A curtain robot hangs from the flange of a T-shaped track by two hangers. Each has two of these wheels, one on each side of the track's web. Datum: the outer face of the stud's head, on its axis.

- Turns on a fixed steel stud, 1.6 mm in diameter. The head is 3 across and 0.7 thick and faces the web; nothing may stand out past it.
- The arm that holds the stud has its face 2.3 from the datum and is 4.4 high.
- The flange on which it rolls lies 4.1 below the axis. On the narrowest track, 7 wide, it ends 1.2 from the datum.
- Load 12 N when shared evenly, 25 N at worst. It rolls at about 0.12 m/s, for some 20 s at a time, without grease.
- Dry rooms, dust.
- 400,000 a year.

Running dry on steel points to acetal, and at 400,000 a year a small two-plate mould parted at the rim is the cheap way to make it.

The flange's distance gives the diameter, 8.2 mm. The wheel is 2.2 mm thick, which leaves 0.1 mm to the arm. The stud's head sinks into a counterbore 3.1 mm across and 0.7 mm deep. That is just as deep as the head is thick, so the face toward the web is flush and the wheel can't slide past the head, where nothing may stand out.

The counterbore has 0.05 mm play a side on the head. The bore behind it is 1.8 mm, for 0.1 mm play a side on the shank, so the wheel runs on the head, in line with the rim. Spread evenly, the load gives a bearing pressure of 12 / (3 × 0.7) = 5.7 MPa when shared. At worst all of it is on one wheel that has slid to the arm, and so has only 0.6 mm of the head to run on: 25 / (3 × 0.6) = 13.9 MPa. At a friction of 0.2 the wheel drags with 0.2 × 12 × 3 / 8.2 = 0.9 N when the load is shared.

The rim is only 0.8 mm wide and sits at the web side, where even a narrow flange has material. Behind it the wheel tapers to 5 mm across, little more than the arm's height.

A counterbore that clears the head all round, say 3.4 mm across and 0.85 mm deep, would leave the wheel to run on the shank. The rim ends 0.8 mm from the web face and the bore would only begin at 0.85 mm, so the load would act beside the bore. It would tip the wheel by some 4°, until that rubbed on head and arm and its lower edge stood about 0.3 mm past the head, and the bore's edge would take far more than an even pressure. Even upright, the wheel could slide 0.15 mm past the head.

The model, in FreeCAD:

```python
"""T hanger wheel. Its wide face, toward the track's web, lies on z = 0."""

import FreeCAD as App
import Part
from FreeCAD import Vector

PLAY = 0.05  # a side, round the stud's head; less than the bore has, so that the wheel runs on the head
T_ARM_H = 4.4
T_WHEEL_D = 8.2
T_WHEEL_T = 2.2
T_WHEEL_RIM = 0.8
STUD_D = 1.6
STUD_HEAD_D = 3
STUD_HEAD_H = 0.7

rim = Part.makeCylinder(T_WHEEL_D / 2, T_WHEEL_RIM)
taper = Part.makeCone(T_WHEEL_D / 2, T_ARM_H / 2 + 0.3, T_WHEEL_T - T_WHEEL_RIM, Vector(0, 0, T_WHEEL_RIM))
wheel = rim.fuse(taper).removeSplitter()
wheel = wheel.cut(Part.makeCylinder(STUD_D / 2 + 0.1, T_WHEEL_T))
wheel = wheel.cut(Part.makeCylinder(STUD_HEAD_D / 2 + PLAY, STUD_HEAD_H))

result = wheel
Part.show(result)
```
